In each finger hinge of our robot hand a thin cord passes behind the axis to open the finger. It needs a wheel there, and the same side of the hinge needs something to take side thrust between the two nylon links. There is room for one piece only.

Take the inner link's recess face as datum. The outer link's cheek is 1.6 mm from it. An oil-soaked bronze bush, 6 mm in diameter, stands 1.3 mm out of the face, on the hinge axis. The recess round it is 9.8 mm across.

The cord is 0.6 mm braid. A 5 N spring keeps it taut, and the motor can pull it with 90 N. The hinge swings through up to 120°. The hinges are open to the air of a dry laboratory. A hand has 14 such places, so we need 700 a year.

One wheel does both jobs: its rim carries the cord and its two flat faces are the thrust washer. It is 1.4 mm wide in a gap of 1.6, so 0.1 mm of play is left on each side.

It turns on the end of the bush with a 6.1 mm bore. The bush is soft, oiled bronze, so the wheel should be the harder partner. Stainless 303 is that, turns well and needs no coating in open air.

Between bush and recess there is little height. The root is 7.6 mm, which leaves a wall of 0.75 mm, and the rims are 9.2 mm across. The groove is 0.8 mm wide and deep, so the 0.6 mm cord lies wholly inside it. That leaves flanges of 0.3 mm, thin enough to rule out a plastic wheel. Each is turned, grooved, reamed and parted from rod.

The cord runs between the groove's two outer edges, and a sharp edge or a burr there would cut the braid. So both edges have a radius of 0.1 mm, which leaves 0.2 mm of each flange's rim straight. Once parted off, the wheel is deburred all over, so that its flat faces don't score the nylon either.

CAD program (OpenSCAD, mm):

```openscad
// Idler. The opening cord's sheave and the hinge's thrust washer in one.
//
// z = 0 is the wheel's flat face toward the outer link, 0.1 mm from its cheek, and z points toward the recess face; the wheel fits either way round.

$fn = 96;

// it turns on the end of the bush
outer = 9.2;
root = 7.6;
bore = 6.1;
width = 1.4;
groove = 0.8;
edge_r = 0.1;  // of the groove's outer edges; the finished wheel is also deburred all over

flange = (width - groove) / 2;

// A quarter circle from angle start, counterclockwise, as (radius, z).
function quarter(centre, r, start) =
    [for (i = [0:8]) centre + r * [cos(start + i * 90 / 8), sin(start + i * 90 / 8)]];

// The outside of a wheel with one groove between flanges low and high thick, from z = 0 upward, as (radius, z).
// The groove's outer edges are rounded; sharp ones would cut the cord.
function reel(outer, root, low, groove, high, r) = concat(
    [[outer / 2, 0]],
    quarter([outer / 2 - r, low - r], r, 0),
    [[root / 2, low], [root / 2, low + groove]],
    quarter([outer / 2 - r, low + groove + r], r, -90),
    [[outer / 2, low + groove + high]]
);

rotate_extrude()
    polygon(concat(
        [[bore / 2, 0]],
        reel(outer, root, flange, groove, flange, edge_r),
        [[bore / 2, width]]
    ));
```
